This part is a steering servo's backbone. Heights are in mm from the servo's underside, x from its middle; axes are upright on the centre line.
- Covers: lower 65.4x29.4, its lip 63.5x27.5 up to 3.8; upper 66x30, its recess 63.7x27.7 up to 37.6. Foam seams at 2–2.65 and 35.8–36.45. Screws Ø2.5 at (±29.1, ±11.1).
- x 11.9: motor Ø24.4x27, face at 32.4, boss Ø6.35, M2.5 screws at y ±8.5, pinion Ø5.9, shaft up to 37. Above, a Ø2 pin from 38.8, under a gear hub hollowed Ø10 up to 43.25.
- x −2.1: knurled bush, Ø4.55 at the knurl's mean, pressed in, flange on 34.4; its pin reaches down to 30.3; Ø23.7 wheel at 35.1–36.6.
- x −18.3: bearing bore 8, from 38.7 to 43.7, 320 N sideways; potentiometer face at 27, neck Ø6, thread-forming screws 2.2x6 at y ±9.5, Ø4 shaft rising through.
- Grommet neck 6.6 wide, 2.45–6.8, in the −x wall.
- Board top at 5.

Muddy cars; 10,000 yearly.

Motor and potentiometer hang below and gears stand above, so the part is a tube with a 2 mm deck across it. At 10,000 a year it is moulded in PA6-GF30, with walls of about 1.5 to 2 mm and 0.5° of draft on the deep faces.

The bearing slides on a hollow post, 7.97 mm across, with an 11 mm foot. The load bends the foot with 320 N x 6.8 mm = 2.2 N·m. Even an 8.2 mm round section there, less its bore, sees only about 49 MPa. Ribs tie the foot to the walls.

A hood over the motor's pinion carries the 2 mm pin, which grips on six flats. Post and hood are cut back to a 12.1 mm radius over their full height, so that the 23.7 mm wheel can be lowered in and reach the pinion.

Below the deck, ribs guide the motor and end on the board. A cup with a closed floor keeps the centre pin captive; its side is open toward the motor, where the motor's room cuts into it. The screw holes are cored from both ends and meet at height 20, which keeps the core pins short.

The model, in build123d:

```python
"""Middle case."""

from math import acos, cos, degrees, pi, radians, tan
from typing import NamedTuple
from build123d import *

CASE_L, CASE_W, CASE_R = 66, 30, 2
DRAFT = 1  # degrees, on covers and short features
DEEP_DRAFT = 0.5  # degrees, on deep walls, ribs and cores
EDGE_R = 0.4
SEAM_GAP = 0.65  # a foam ring fills each seam
Z_LOW_SEAM = 2
Z_HIGH_SEAM = 35.8
Z_CASE_FOOT = Z_LOW_SEAM + SEAM_GAP
FOOT_INSET = (Z_HIGH_SEAM - Z_CASE_FOOT) * tan(radians(DEEP_DRAFT))
LIP_L, LIP_W, LIP_R, LIP_H, LIP_WALL, LIP_PLAY = 63.5, 27.5, 1, 1.8, 0.9, 0.1  # locating lip at both seams
LEAD_IN = 0.3
SCREW_X, SCREW_Y, SCREW_BOSS_R = 29.1, 11.1, 2.5  # case screws
SCREW_CLEAR = 2.8
CORNERS = [(sx * SCREW_X, sy * SCREW_Y) for sx in (-1, 1) for sy in (-1, 1)]
BUSH_BOSS_D = 7.6
Z_DECK, DECK_T, CASE_WALL = 34.4, 2, 1.45
Z_UNDER_DECK = Z_DECK - DECK_T
Z_PINS_MEET = 20  # the screw holes are cored from both ends
POST_FOOT_D, POST_BORE, PIN_FLOOR_T = 11, 4.4, 1.2
SEAT_PLAY, CRADLE_PLAY = 0.1, 0.2  # on the diameter of a locating boss; each side of the motor's can
HOOD_D, Z_HOOD_ROOM, Z_HOOD, PIN_BOSS_D, Z_PIN_BOSS = 9, 37.5, 38.9, 5.4, 43.05
GEAR_1_ROOM = 12.1  # radius that post and hood leave free
RIB_T, RIB_REACH, RIB_TIP_Y, CRADLE_DX, LEDGE_X = 1.4, 14, 9.5, 8, -12.5
POT_COLLAR_D, POT_BOSS_D, POT_PILOT = 9, 4.8, 1.9
BOARD_POST_Y = 11.4


class Teeth(NamedTuple):
    """Involute teeth; shift, addendum and root radius in modules, backlash in mm off the tooth's thickness."""

    module: float
    count: int
    shift: float
    pressure: float = 20
    backlash: float = 0.035
    addendum: float = 1
    root_r: float = 0

    @property
    def tip_d(self):
        return self.module * (self.count + 2 * self.addendum + 2 * self.shift)

    @property
    def root_d(self):
        return self.module * (self.count - 2.5 + 2 * self.shift)

    @property
    def base_d(self):
        return self.module * self.count * cos(radians(self.pressure))

    def half_angle(self, d):
        """Half the angle that a tooth spans at diameter d, in degrees."""
        angle, there = radians(self.pressure), acos(min(self.base_d / d, 1))
        thickness = self.module * (pi / 2 + 2 * self.shift * tan(angle)) - self.backlash
        return degrees(thickness / (self.module * self.count) + tan(angle) - angle - tan(there) + there)


def mesh(module, pinion, wheel, shift=0.4):
    return Teeth(module, pinion, shift), Teeth(module, wheel, -shift)


def sintered_mesh(module, pinion, wheel, shift=0.4):
    """Teeth that a die forms, to be hardened: round roots, and the pinion's tips cut back to a land of over 0.4 module."""
    form = {"backlash": 0.03, "root_r": 0.3}
    return Teeth(module, pinion, shift, addendum=0.9, **form), Teeth(module, wheel, -shift, **form)


def centres(pinion, wheel):
    return pinion.module * (pinion.count + wheel.count) / 2


class Bearing(NamedTuple):
    """A shielded ball bearing; its shields lie between inner_d and outer_d."""

    bore: float
    d: float
    width: float
    inner_d: float
    outer_d: float


MOTOR_PINION, WHEEL_1 = mesh(0.4, 12, 58)
PINION_3, OUTPUT_WHEEL = sintered_mesh(0.6, 13, 41)
X_OUTPUT = -18.3
X_CENTRE = X_OUTPUT + centres(PINION_3, OUTPUT_WHEEL)
X_MOTOR = X_CENTRE + centres(MOTOR_PINION, WHEEL_1)
END_PLAY = 0.1
CENTRE_PIN_L = 22
PIN_D, PIN_L, PIN_PRESS = 2, 14, 0.04
BUSH_D = 4.5
BUSH_L = 1.9
FLANGE_T = 0.4
STUB_L = 1.7
PINION_1_FACE = 3.2
PINION_3_FACE, WHEEL_3_FACE = 7, 3.5
Z_PINION_1 = Z_DECK + FLANGE_T + END_PLAY
Z_GEAR_3 = Z_PINION_1 + STUB_L + PINION_1_FACE + END_PLAY
Z_GEAR_TOP = Z_GEAR_3 + PINION_3_FACE + WHEEL_3_FACE
Z_BUSH_BOSS = Z_GEAR_TOP + END_PLAY + FLANGE_T
Z_PIN_TOP, PIN_ROOM = Z_BUSH_BOSS + BUSH_L, 0.2
Z_PIN, Z_CENTRE_PIN = Z_PIN_TOP - PIN_L, Z_PIN_TOP - CENTRE_PIN_L
PIN_L_TOLERANCE = 0.5  # each way, by ISO 8734; the gear pin has room for it above, and the centre pin, which is pressed to height, below
Z_CUP_FLOOR = Z_CENTRE_PIN - PIN_L_TOLERANCE - PIN_ROOM
LOW_BEARING, Z_LOW_BEARING = Bearing(8, 16, 5, 10.6, 13.4), 38.7  # 688ZZ
POST_D = LOW_BEARING.bore - 0.03
POST_SHOULDER_D = 9.6
Z_POST = Z_LOW_BEARING + LOW_BEARING.width
MOTOR_D = 24.4
MOTOR_L = 27
MOTOR_BOSS_D = 6.35
MOTOR_SCREW_Y = 8.5
Z_POT = 27
POT_BUSH_D = 6
POT_SCREW_Y = 9.5
POT_SCREW_L = 6
Z_BOARD = 3.8
BOARD_T = 1.2
Z_BOARD_TOP = Z_BOARD + BOARD_T
NOTCH_W = 6.2
Z_NOTCH = 6.6
UP = (Align.CENTER, Align.CENTER, Align.MIN)
DOWN = (Align.CENTER, Align.CENTER, Align.MAX)


def above(z):
    return Plane.XY.offset(z)


def lean(height, angle=DEEP_DRAFT):
    return height * tan(radians(angle))


def section(points, x=0):
    """Half section of a round feature from (diameter, z) points, about the upright axis at x."""
    with BuildSketch(Plane.XZ) as half:
        with BuildLine():
            Polyline(*[(x + d / 2, z) for d, z in points], close=True)
        make_face()
    return half.sketch


def upright(x):
    return Axis((x, 0, 0), (0, 0, 1))


def bay(length, width, end_x=None):
    """Outline of a room between the four screw bosses, cut short at end_x if that is given."""
    with BuildSketch() as outline:
        Rectangle(length, width)
        with GridLocations(2 * (SCREW_X + SCREW_BOSS_R), 2 * (SCREW_Y + SCREW_BOSS_R), 2, 2):
            RectangleRounded(4 * SCREW_BOSS_R, 4 * SCREW_BOSS_R, SCREW_BOSS_R, mode=Mode.SUBTRACT)
        if end_x:
            with Locations((end_x, 0)):
                Rectangle(length, 2 * width, align=(Align.MIN, Align.CENTER), mode=Mode.SUBTRACT)
        at_wall = [v for v in outline.vertices() if abs(v.X) > length / 2 - 0.01 or abs(v.Y) > width / 2 - 0.01]
        fillet(at_wall, 0.8)
    return outline.sketch


def drafted(outline, z0, z1, angle=DEEP_DRAFT, edge_r=0):
    """An outline extruded from z0 up or down to z1, narrowing by the draft angle, with its far edges rounded."""
    way = 1 if z1 > z0 else -1
    with BuildPart() as bodies:
        for face in outline.faces():
            with BuildPart() as body:
                extrude(above(z0) * face, abs(z1 - z0), dir=(0, 0, way))
                draft(body.faces().filter_by(Plane.XY, reverse=True), Plane((0, 0, z0), z_dir=(0, 0, way)), angle)
                if edge_r:
                    fillet(body.edges().group_by(Axis.Z)[-1 if way > 0 else 0], edge_r)
    return bodies.part


def rounded(length, width, radius, x=0):
    with BuildSketch() as outline, Locations((x, 0)):
        RectangleRounded(length, width, radius)
    return outline.sketch


foot_l, foot_w = CASE_L - 2 * FOOT_INSET, CASE_W - 2 * FOOT_INSET
z_lip_top, z_seat = Z_HIGH_SEAM + LIP_H, Z_LOW_SEAM + LIP_H
with BuildPart() as case:
    add(drafted(rounded(CASE_L, CASE_W, CASE_R), Z_HIGH_SEAM, Z_CASE_FOOT))

    # Lip with the deck sunk in it
    with BuildSketch(above(Z_HIGH_SEAM)):
        RectangleRounded(LIP_L, LIP_W, LIP_R)
    extrude(amount=LIP_H)
    chamfer(case.edges().group_by(Axis.Z)[-1], LEAD_IN)
    add(drafted(bay(LIP_L - 2 * LIP_WALL, LIP_W - 2 * LIP_WALL), z_lip_top, Z_DECK), mode=Mode.SUBTRACT)

    # Rebate for the bottom cover, and the room for motor and board
    with BuildSketch(above(Z_CASE_FOOT)):
        RectangleRounded(LIP_L + 2 * LIP_PLAY, LIP_W + 2 * LIP_PLAY, LIP_R)
    extrude(amount=z_seat - Z_CASE_FOOT, mode=Mode.SUBTRACT)
    add(drafted(bay(foot_l - 2 * CASE_WALL, foot_w - 2 * CASE_WALL), z_seat, Z_UNDER_DECK), mode=Mode.SUBTRACT)

    # Notch for the grommet
    add(drafted(rounded(4 * CASE_WALL, NOTCH_W, EDGE_R, -CASE_L / 2), Z_CASE_FOOT, Z_NOTCH, DRAFT), mode=Mode.SUBTRACT)

    # Post of the lower bearing and hood over the motor's pinion, both cut back for gear 1
    with BuildPart():
        post = [(0, Z_DECK), (POST_FOOT_D, Z_DECK), (POST_SHOULDER_D, Z_LOW_BEARING)]
        post += [(POST_D, Z_LOW_BEARING), (POST_D, Z_POST - LEAD_IN), (POST_D - 2 * LEAD_IN, Z_POST), (0, Z_POST)]
        revolve(section(post, X_OUTPUT), upright(X_OUTPUT))
        hood = [(0, Z_DECK), (HOOD_D, Z_DECK), (HOOD_D - 0.2, Z_HOOD - 0.5), (HOOD_D - 1.2, Z_HOOD)]
        hood += [(PIN_BOSS_D + 0.2, Z_HOOD), (PIN_BOSS_D, Z_PIN_BOSS), (0, Z_PIN_BOSS)]
        revolve(section(hood, X_MOTOR), upright(X_MOTOR))
        with Locations((X_CENTRE, 0, Z_DECK)):
            Cone(GEAR_1_ROOM, GEAR_1_ROOM + lean(Z_POST - Z_DECK), Z_POST - Z_DECK, align=UP, mode=Mode.SUBTRACT)
    with BuildSketch(mode=Mode.PRIVATE) as stays, Locations((X_OUTPUT, 0)):
        Rectangle(RIB_T, LIP_W - LIP_WALL)
        Rectangle(LIP_L / 2 + X_OUTPUT - LIP_WALL / 2, RIB_T, align=(Align.MAX, Align.CENTER))
    add(drafted(stays.sketch, Z_DECK, z_lip_top - LEAD_IN))

    # Ribs that guide the motor and bear on the board, and the cup that keeps the centre pin captive, all cut back for the motor
    with BuildPart():
        with BuildSketch(mode=Mode.PRIVATE) as ribs:
            for x, tip_y in ((X_MOTOR - CRADLE_DX, RIB_TIP_Y), (X_MOTOR + CRADLE_DX, RIB_TIP_Y), (LEDGE_X, BOARD_POST_Y - 1)):
                with Locations((x, (tip_y + RIB_REACH) / 2), (x, -(tip_y + RIB_REACH) / 2)):
                    RectangleRounded(RIB_T, RIB_REACH - tip_y, 0.5)
        add(drafted(ribs.sketch, Z_UNDER_DECK, Z_BOARD_TOP))
        cup_h = Z_UNDER_DECK - Z_CUP_FLOOR + PIN_FLOOR_T
        with Locations((X_CENTRE, 0, Z_UNDER_DECK)):
            Cone(BUSH_BOSS_D / 2 - lean(cup_h, DRAFT), BUSH_BOSS_D / 2, cup_h, align=DOWN)
        with Locations((X_MOTOR, 0, Z_UNDER_DECK)):
            Cone(MOTOR_D / 2 + CRADLE_PLAY + lean(MOTOR_L + 1), MOTOR_D / 2 + CRADLE_PLAY, MOTOR_L + 1, align=DOWN, mode=Mode.SUBTRACT)

    # Collar and screw bosses of the potentiometer, tied to the walls by a web
    drop = Z_UNDER_DECK - Z_POT
    with Locations((X_OUTPUT, 0, Z_POT)):
        Cone(POT_COLLAR_D / 2, POT_COLLAR_D / 2 + lean(drop, DRAFT), drop, align=UP)
        with GridLocations(0, 2 * POT_SCREW_Y, 1, 2):
            Cone(POT_BOSS_D / 2, POT_BOSS_D / 2 + lean(drop, DRAFT), drop, align=UP)
    add(drafted(rounded(RIB_T, 2 * RIB_REACH, EDGE_R, X_OUTPUT), Z_UNDER_DECK, Z_POT + 1, DRAFT))
    with Locations((X_OUTPUT, POT_SCREW_Y, Z_POT), (X_OUTPUT, -POT_SCREW_Y, Z_POT)):
        Cone(POT_PILOT / 2, POT_PILOT / 2 - lean(POT_SCREW_L), POT_SCREW_L - 0.2, align=UP, mode=Mode.SUBTRACT)
    seat_d = POT_BUSH_D + SEAT_PLAY
    bore = [(0, Z_POT), (seat_d + 2 * LEAD_IN, Z_POT), (seat_d + 0.12, Z_POT + LEAD_IN), (seat_d, Z_UNDER_DECK + 1)]
    bore += [(POST_BORE + 0.15, Z_DECK + 1), (POST_BORE, Z_POST), (0, Z_POST)]
    revolve(section(bore, X_OUTPUT), upright(X_OUTPUT), mode=Mode.SUBTRACT)

    # Seats of the deck's bush, the motor and the gear pin
    bore = [(0, Z_DECK), (BUSH_D + 2 * LEAD_IN, Z_DECK), (BUSH_D, Z_DECK - LEAD_IN), (BUSH_D, Z_UNDER_DECK)]
    revolve(section([*bore, (BUSH_D - 0.2, Z_CUP_FLOOR), (0, Z_CUP_FLOOR)], X_CENTRE), upright(X_CENTRE), mode=Mode.SUBTRACT)
    seat_d = MOTOR_BOSS_D + SEAT_PLAY
    bore = [(0, Z_UNDER_DECK), (seat_d + 2 * LEAD_IN, Z_UNDER_DECK), (seat_d, Z_UNDER_DECK + LEAD_IN), (seat_d, Z_DECK)]
    bore += [(seat_d - 0.2, Z_HOOD_ROOM), (0, Z_HOOD_ROOM)]
    revolve(section(bore, X_MOTOR), upright(X_MOTOR), mode=Mode.SUBTRACT)
    with Locations((X_MOTOR, MOTOR_SCREW_Y, Z_DECK), (X_MOTOR, -MOTOR_SCREW_Y, Z_DECK)):
        Cylinder(SCREW_CLEAR / 2, DECK_T, align=DOWN, mode=Mode.SUBTRACT)
    # The pin presses on the six flats of its hole, and is captive between this floor and the cover
    with BuildSketch(above(Z_PIN)), Locations((X_MOTOR, 0)):
        RegularPolygon((PIN_D - PIN_PRESS) / 2, 6, major_radius=False, rotation=30)
    extrude(amount=Z_PIN_BOSS - Z_PIN, mode=Mode.SUBTRACT)
    with Locations((X_MOTOR, 0, Z_PIN_BOSS)):
        Cone(PIN_D / 2 - 0.1, PIN_D / 2 - 0.1 + LEAD_IN, LEAD_IN, align=DOWN, mode=Mode.SUBTRACT)

    # Holes of the case screws
    with Locations([(x, y, Z_PINS_MEET) for x, y in CORNERS]):
        Cone(SCREW_CLEAR / 2, SCREW_CLEAR / 2 + lean(z_lip_top - Z_PINS_MEET), z_lip_top - Z_PINS_MEET, align=UP, mode=Mode.SUBTRACT)
        Cone(SCREW_CLEAR / 2 + lean(Z_PINS_MEET - z_seat), SCREW_CLEAR / 2, Z_PINS_MEET - z_seat, align=DOWN, mode=Mode.SUBTRACT)

result = case.part
```
